Under each front arm of a small quadcopter, a cover closes the wire channel and carries a folding leg. Lengths count from the arm's hinge, heights from its underside.
- Channel to close: 11.2 mm wide near the root, 9.4 near the motor pod, which is 21 across and centred at 82.
- Fixings: 1.4 mm screws at 26, 42 and 58, into bosses that end at height 2.4, and two at 81.2, 7.6 to each side, into bosses that end at height 0.5.
- The leg is 10.6 wide and turns on a 1.5 × 14 mm pin at 86, 2.25 below the underside. One end of the pin is knurled, 1.62 across and 1.5 long, to bite into the cover. It swings from upright to flat along the arm, toward the root. Its toe needs a stop when upright.
- A flat spring, 5.6 wide, reaches the leg from above between 68.5 and 88.7. It rests on the cover round the fixing at 58, bends under a fulcrum of the arm at 73.1, and pushes on the leg with up to 26 N.
- 200,000 a year, the same part left and right.

The leg's pin is the hard point here: the spring pushes it away from the arm with up to 26 N. So the two screws beside the motor sit within 5 mm of the pin along the arm, and the load goes straight into the pod. The spring's other end pushes the last cup away from the arm about as hard: from the fulcrum it is 12.9 mm to the pin and 12.45 to the cup's rim, so 26 × 12.9 / 12.45 = 27 N. The screw at 58 takes that.

The part is moulded in ABS. A 1.2 mm plate fills the channel with 0.1 mm to spare on each side. Under the pod it deepens into a 3 mm dish, which gives the pin its depth. A solid dish would be 4.2 mm thick beside the slot, with the plate, against 1.2 elsewhere, and its underside would sink as it cools. So each side has a pocket from above, between the screw and the root end of the dish, that leaves walls of 1.1 to 1.5 mm, but 0.95 beside the notch for the arm's screw boss, and a floor of 1.2. Its outer side slopes, since a straight one would leave under 0.6 mm at the dish's chamfer. It runs out through the plate's edge, where the arm's wall covers it. Round the pin there is no room for another pocket: plastic up to about 2.6 mm thick carries the load there, and may still sink a little. A slot 10.9 mm wide lets the leg fold through the dish, and the plate above its outer end stops the toe.

Lugs 3.2 mm across hold the pin on both sides, and both have a lead-in, so it can be pressed in from either. Cups 2.4 mm high sink the screw heads; the rim of the last one is the spring's rest. The cover is symmetrical about the arm's middle, so one mould serves both sides.

CAD program (CadQuery, mm):

```python
"""Front cover."""

import math
import cadquery as cq

SIDES = (1, -1)  # left, right
WALL = 1.1
SMALL_CLEAR = 1.6
SMALL_RECESS = 3.0
SMALL_BOSS = 3.2
HEAD_SINK, CUP_D = 1.3, 5.3  # a small screw's head lies in a cup of a cover
ARM = dict(length=82, neck=19, half=(6.7, 5.8), screws=(26, 42, 58))
POD_R = 10.5
POD_BLEND = 7
POD_DISH = 3
POD_CHAMFER = 1.6
COVER, COVER_GAP, COVER_CUP = 1.2, 0.1, 2.4
POD_SCREW, POD_SCREW_SEAT, POD_BOSS_Z = (-0.8, 7.6), -0.7, 0.5  # two screws hold the front cover beside the leg's hinge
LEG_AT = 4
LEG_AXIS = -2.25
LEG_TOP = (4.4, 10.6)
LEG_CHANNEL = LEG_TOP[1] / 2 + 0.15
LEG_PIN_HOLE = 1.5
LUG_D = 3.2
LUG_OUT = 7.2
TOE, TOE_HALF = 3.3, 4.3  # the stop of a standing leg
CAM_HALF = 2.9
SPRING_WINDOW = (68.5, 88.7)


def block(x, y, z):
    """A box between the given limits."""
    (x0, x1), (y0, y1), (z0, z1) = sorted(x), sorted(y), sorted(z)
    return cq.Workplane("XY", origin=(x0, y0, z0)).box(x1 - x0, y1 - y0, z1 - z0, centered=False)


def upright(points, z0, z1, d):
    """Round posts or core pins between two heights."""
    return cq.Workplane("XY", origin=(0, 0, z0)).pushPoints(points).circle(d / 2).extrude(z1 - z0)


def make_arm_cover():
    """Closes the channel from below, and carries the leg; the same on both sides."""
    length, channel = ARM["length"], LEG_CHANNEL
    depth = WALL + COVER_GAP
    start, (root, tip) = ARM["neck"] + depth, (half - depth for half in ARM["half"])
    cover = (
        cq.Workplane("XY")
        .polyline([(start, -root), (length, -tip), (length, tip), (start, root)])
        .close()
        .extrude(COVER)
        .union(upright([(length, 0)], 0, COVER, 2 * (POD_R - depth)))
        .edges("|Z")
        .edges(cq.selectors.BoxSelector((length - POD_R, -POD_R, -1), (length - 3, POD_R, COVER + 1)))
        .fillet(POD_BLEND + depth)
    )
    # the dish under the pod
    dish = (
        cq.Workplane("XZ")
        .polyline([
            (length, 0),
            (length + POD_R, 0),
            (length + POD_R, POD_CHAMFER - POD_DISH),
            (length + POD_R - POD_CHAMFER, -POD_DISH),
            (length, -POD_DISH),
        ])
        .close()
        .revolve(360, (length, 0), (length, 1))
    )
    screws = [(x, 0) for x in ARM["screws"]]
    cover = (
        cover.union(dish)
        .union(upright(screws, 0, COVER_CUP, CUP_D))
        .cut(upright(screws, 0, HEAD_SINK, SMALL_RECESS))
        .cut(upright(screws, 0, 3, SMALL_CLEAR))
    )

    pivot, window = length + LEG_AT, CAM_HALF + 0.2
    hinge = cq.Workplane("XZ", origin=(pivot, 0, LEG_AXIS))
    cover = (
        cover.union(hinge.circle(LUG_D / 2).extrude(LUG_OUT, both=True))
        .cut(block((length - 12, pivot + TOE), (-channel, channel), (-5, 0)))
        .cut(block((pivot, pivot + TOE + 0.8), (-TOE_HALF - 0.2, TOE_HALF + 0.2), (-5, 0)))
        .cut(block(SPRING_WINDOW, (-window, window), (0, COVER)))
        .cut(hinge.circle(LEG_PIN_HOLE / 2).extrude(LUG_OUT + 0.1, both=True))
    )

    for s in SIDES:
        # the pin's way in
        lead_r = (LEG_PIN_HOLE + 0.5) / 2
        lead_in = cq.Solid.makeCone(
            lead_r, lead_r - 0.4 * math.tan(math.radians(40)), 0.4,
            cq.Vector(pivot, s * LUG_OUT, LEG_AXIS), cq.Vector(0, -s, 0),
        )
        cover = cover.cut(block((pivot - 1.1, pivot + 1.1), (s * LUG_OUT, s * 12), (-5, LEG_AXIS + 1.1)))
        cover = cover.cut(cq.Workplane(obj=lead_in))

        x, y = length + POD_SCREW[0], s * POD_SCREW[1]
        boss = SMALL_BOSS / 2 + 0.15
        cover = (
            cover.cut(upright([(x, y)], -POD_DISH, POD_SCREW_SEAT, SMALL_RECESS - 0.1))
            .cut(upright([(x, y)], -POD_DISH, COVER, SMALL_CLEAR))
            .cut(block((x - boss, x + boss), (y - s * boss, s * 12), (POD_BOSS_Z, COVER)))
        )
        # a rib beside the spring
        cover = cover.union(block((length - 22, length - 5.5), (s * window, s * (window + 1.2)), (0.5, 3.2)))
        # a pocket keeps the dish from sinking; its outer side slopes to clear the dish's chamfer
        pocket = block(
            (length - POD_R, x - SMALL_RECESS / 2 - COVER),
            (s * (channel + COVER), s * POD_R),
            (COVER - POD_DISH, COVER),
        )
        slope = cq.Solid.makeCone(
            POD_R - 0.5, POD_R - 0.5 - POD_DISH * math.tan(math.radians(28)), POD_DISH,
            cq.Vector(length, 0, COVER), cq.Vector(0, 0, -1),
        )
        cover = cover.cut(pocket.intersect(cq.Workplane(obj=slope)))
    return cover


result = make_arm_cover()
```
